The floor plate of an indoor delivery robot joins wheels to superstructure, takes 35 N m of bending across the tyres' axis, and is needed 150 times a year. In mm from its middle (x left, y aft), it holds posts with 14 spigots at ±90/-155 and ±163/160; castors (M6, 48 square) at ±151/-248 and 0/-290; pivot blocks at ±131/125 (M6 ±22/±9, 4 mm dowels ±22/0) with M6 buffers 60 fore and aft; by M4, skirt brackets ±181/±188±8 and ±95±8/±306, battery bay ±38/±120, computer ±72/-208±35, tyre guards ±172±12/-25±102, resistor -135±18.5/-178±17.5; by M5, lid ±68/±120, tray ±85/228±62, clips ±104.5/66. Through it pass a 150x210 battery (R4 corners) at 0/0, 150x186 electronics at 0/227, 165x50 tyres at ±178/-25 (moving 6 lengthwise) with arms and leads inboard to 90, 68x66 castor pads at ±150/248, and nose contacts, 84 wide, back to -332, inside a 700x450 shell, R112.

Almost everything bolts to this plate, so it is one flat laser-cut piece with its threads tapped straight into it. Steel S355, 6 mm thick, gives an M6 screw six turns of thread without nuts.

The outline is 688 x 438 mm with R105 corners, about 6 mm inside the shell. A notch at the front, 100 wide and 16 deep, ends 4 mm behind the nose contacts.

The battery gets 1 mm of play a side. Each tyre has 8.5 mm at either end, more than its 6 mm of travel; its opening runs into those for arm and lead. That leaves the weakest section, across the tyres' axis: 12 mm beside the battery and 11 at the rim, on both sides, 46 in all. Its stress is 35,000/(46 x 6²/6) = 127 N/mm², against a yield of 355.

The pivot blocks' dowel holes are 4.05 mm, so that the dowels and not the screws place the blocks. A laser holds only about 0.1 mm in this plate, so these holes are cut small and reamed. The posts' spigots sit in 14.4 mm holes. Inside corners have R6. Powder coat protects the plate. Threads and dowel holes are plugged for it, as a coat of only 0.06 mm would close a dowel hole to 3.93 mm.

CAD program (build123d, mm):

```python
"""Bottom plate."""

import math
from build123d import *

SIDES = (1, -1)


def quad(x, y, about=(0, 0)):
    return [(about[0] + a * x, about[1] + b * y) for b in SIDES for a in SIDES]


def pair(x, y=0):
    return [(x, y), (-x, y)]


def turned(x, y, degrees):
    c, s = math.cos(math.radians(degrees)), math.sin(math.radians(degrees))
    return x * c - y * s, x * s + y * c


CLEAR = {3: 3.4, 4: 4.5, 5: 5.5, 6: 6.6, 8: 9}
BASE_L, BASE_W, BASE_R = 708, 458, 115
PLATE_T = 6
PLATE_INSET = 10
NOSE_NOTCH = (100, 16)
SPIGOT_HOLE = 14.4
POSTS = pair(90, -155) + pair(163, 160)  # front pair, rear pair
BRACKET_INSET = 33
BRACKET_HOLES = [(-15, 8), (-15, -8)]
BRACKETS = ([(x, y, 0 if x > 0 else 180) for x, y in quad(BASE_W / 2 - BRACKET_INSET, 188)]
            + [(x, y, 90 if y > 0 else 270) for x, y in quad(95, BASE_L / 2 - BRACKET_INSET)])


def on_brackets(points):
    return [(x + turned(*p, angle)[0], y + turned(*p, angle)[1]) for x, y, angle in BRACKETS for p in points]


TRACK = 356
AXLE_Y = -25
WHEEL_OPENING, ARM_OPENING, LEAD_OPENING, CASTOR_OPENING = (60, 182), (50, 78), (44, 30), (76, 82)
ARCH_X = 172
ARCH_HOLES = quad(12, 102)
ARM_X = 131
PIVOT_Y = 125
BLOCK_SCREWS = quad(22, 9)
BLOCK_DOWELS = pair(22)
DOWEL_D = 4
BUFFER_REACH = 60
BUFFERS = quad(ARM_X, BUFFER_REACH, (0, PIVOT_Y))
CLIP_X, CLIP_Y = 93, 66  # the hub leads' fixed ends
TWIN_CASTORS, NOSE_CASTOR = quad(151, 248), (0, -290)
CASTORS = TWIN_CASTORS + [NOSE_CASTOR]
CASTOR_PITCH = 48
CASTOR_HOLES = quad(CASTOR_PITCH / 2, CASTOR_PITCH / 2)
CASTOR_SCREWS = [(x + a, y + b) for x, y in CASTORS for a, b in CASTOR_HOLES]
REAR_CASTORS = TWIN_CASTORS[:2]  # on the swing arms; the front three are on the bottom plate
BATTERY = (150, 210, 66)
BATTERY_PLAY = 2
BAY_SCREWS = quad(38, 120)
LID_SCREWS = quad(68, 120)
HATCH = (154, 192)
TRAY_AT = (0, 228)
TRAY_HOLES = quad(85, 62)
RESISTOR_AT = (-135, -178)
RESISTOR_HOLES = quad(18.5, 17.5)
COMPUTER_AT = (0, -208)
COMPUTER_HOLES = quad(72, 35)


def base_plan(inset, z=0):
    with BuildSketch(Plane.XY.offset(z)) as plan:
        RectangleRounded(BASE_W - 2 * inset, BASE_L - 2 * inset, BASE_R - inset)
    return plan.sketch


def holes(points, d, depth=None, plane=Plane.XY):
    """Holes into the plane's face: right through, or to a depth."""
    with Locations(*[plane * Pos(*p) for p in points]):
        Hole(d / 2, depth)


def windows(places, r):
    with BuildSketch() as sketch:
        for centre, size in places:
            with Locations(centre):
                RectangleRounded(*size, r)
    return sketch.sketch


def moved(points, by):
    return [(x + by[0], y + by[1]) for x, y in points]


BLOCKS = pair(ARM_X, PIVOT_Y)
CLIP_REACH = 11.5  # from a P-clip's loop to its screw
CLIP_SCREWS, TRAY_SCREWS = pair(CLIP_X + CLIP_REACH, CLIP_Y), moved(TRAY_HOLES, TRAY_AT)
ARCHES = pair(ARCH_X, AXLE_Y)
ARCH_SCREWS, RESISTOR_SCREWS = [p for arch in ARCHES for p in moved(ARCH_HOLES, arch)], moved(RESISTOR_HOLES, RESISTOR_AT)
PLATE_THREADS = {4: on_brackets(BRACKET_HOLES) + BAY_SCREWS + moved(COMPUTER_HOLES, COMPUTER_AT) + ARCH_SCREWS + RESISTOR_SCREWS,
                 5: LID_SCREWS + TRAY_SCREWS + CLIP_SCREWS, 6: CASTOR_SCREWS[len(REAR_CASTORS) * len(CASTOR_HOLES):] + BUFFERS}
PLATE_DOWELS = [p for b in BLOCKS for p in moved(BLOCK_DOWELS, b)]
PLATE_BLOCK_SCREWS = [p for b in BLOCKS for p in moved(BLOCK_SCREWS, b)]
DOWEL_SLIP = DOWEL_D + 0.05

with BuildPart() as plate:
    with BuildSketch():
        add(base_plan(PLATE_INSET))
        with Locations((0, PLATE_INSET - BASE_L / 2)):
            RectangleRounded(NOSE_NOTCH[0], 2 * NOSE_NOTCH[1], PLATE_T, mode=Mode.SUBTRACT)
        RectangleRounded(BATTERY[0] + BATTERY_PLAY, BATTERY[1] + BATTERY_PLAY, PLATE_T, mode=Mode.SUBTRACT)
        add(windows([(TRAY_AT, HATCH)], PLATE_T), mode=Mode.SUBTRACT)
        for s, (x, y) in zip(SIDES, REAR_CASTORS):
            add(windows([((s * TRACK / 2, AXLE_Y), WHEEL_OPENING), ((s * (ARM_X + 6), AXLE_Y), ARM_OPENING), ((s * (CLIP_X + 17), AXLE_Y), LEAD_OPENING),
                         ((x - s, y - 1), CASTOR_OPENING)], PLATE_T), mode=Mode.SUBTRACT)
    extrude(amount=PLATE_T)
    holes(POSTS, SPIGOT_HOLE)
    holes(PLATE_BLOCK_SCREWS, CLEAR[6])
    holes(PLATE_DOWELS, DOWEL_SLIP)
    for m, points in PLATE_THREADS.items():
        holes(points, m)

result = plate.part
```
